Each drive tray needs its part number and a code that a scanner can read when the tray is empty.
- Place: the flat top of a painted steel floor web, 14.9 mm wide, between two rows of openings.
- Printed field: at least 12 × 36 mm.
- A disk drive is later laid on the same floor, so the label may be at most 0.2 mm thick and must not catch when the drive slides over it.
- It stays put for the server's life in warm, dry air.
- 200,000 a year.

The web's width sets the size. At 14.4 mm the label would leave about a quarter of a millimetre on each side. That is too little: a label laid by hand against a stop strays by about half a millimetre, so an edge could hang a quarter of a millimetre over an opening, where the drive may catch it. The width is therefore 13.4 mm, which leaves 0.75 mm of web on each side and still holds the 12 mm field with 0.7 mm to spare at either edge. A length of 40.4 mm holds the printed field with a margin all round.

The material is white self-adhesive polyester, which keeps its size and print in warm air better than paper does. At 0.1 mm it hardly lifts the drive. The corners have a radius of 2 mm, because a square corner is the first to peel when something slides across it. A steel-rule die cuts this outline from the roll.

CAD program (OpenSCAD, mm):

```openscad
// Label.

$fn = 96;

label = [13.4, 40.4, 0.1];  // leaves 0.75 of the web on each side, for a label laid by hand
label_r = 2;

linear_extrude(label[2])
    offset(r = label_r)
        square([label[0] - 2 * label_r, label[1] - 2 * label_r], center = true);
```
